Inside each arm of our robot, a steel strap and a plastic arm shell are bolted together to the shoulder's output flange. We need the piece between strap and shell that spreads the clamp load.

Datum is the flange's face, 50 mm across. On it lies the shell's floor, 2.5 mm of ABS, in a round recess 45 mm across. The strap is 5 mm thick and 40 mm wide, and must lie flat above the recess; beside the recess the shell rises to just over 12 mm above the datum. Four M4 screws on a radius of 17.5 mm, 90° apart, pass through strap, this piece and shell into the flange.

A guest may pull the hand sideways with 35 N, 505 mm from the shoulder. The joint must not work loose as the plastic ages. 1,200 a year.

The strap has to clear a shell edge just over 12 mm up, and the ABS floor takes 2.5 mm of that. A 10 mm spacer brings the strap's underside to 12.5 mm, so it rests on steel and never on the shell's edge.

The sideways pull makes 35 × 0.505 = 18 N·m at the shoulder. A disc 44 mm across fills the recess with 0.5 mm to spare all round and spreads that to about 2 MPa on the plastic (18,000 over 8,000 mm³). The screws' clamp load comes on top and never lets up. At the usual 3 N·m each M4 pulls about 3,750 N, and four of them put 13 MPa on the disc's 1,140 mm², under which ABS creeps. So they are tightened to only 1 N·m, beyond the drag of their nylon locking patch: 1,250 N each, or 4.4 MPa. The pull then swings the pressure at the disc's edge between about 2 and 7 MPa for a moment, low enough for ABS, and the joint stays closed until nearly half the clamp load is lost. Some of it does go as the ABS settles, and the patch then keeps the screws from turning. Washers under four screws would press far harder, and the plastic would creep.

Plain S235 plate is stiff and cheap. Outline and the 20 mm centre hole are laser-cut. The four screw holes are 4.5 mm, less than half the plate's thickness, so they are drilled in a jig to come out straight; the screws must line up through three pieces. The disc is tumbled, so no burr bites the ABS, and zinc plated.

The model, in CadQuery:

```python
"""Shoulder disc. z = 0 is its underside, which lies on the shell's floor, 2.5 mm above the flange's face."""

import math
import cadquery as cq


def sin(a):
    return math.sin(math.radians(a))


def cos(a):
    return math.cos(math.radians(a))


def ring(r, angles):
    return [(r * cos(a), r * sin(a)) for a in angles]


WALL = 2.5  # wall of the mouldings
SHOULDER_DISC_T = 10
CLEAR = {3: 3.4, 4: 4.5, 5: 5.5, 6: 6.6, 8: 9}  # clearance holes
HUB_D = 50
HUB_HOLES = ring(17.5, (45, 135, 225, 315))


def seat_disc(seat, t, bore, points, d):
    return (
        cq.Workplane("XY")
        .circle((seat - 2 * WALL - 1) / 2)
        .circle(bore / 2)
        .extrude(t)
        .pushPoints(points)
        .circle(d / 2)
        .cutThruAll()
    )


disc = seat_disc(HUB_D, SHOULDER_DISC_T, 20, HUB_HOLES, CLEAR[4])

result = disc
```
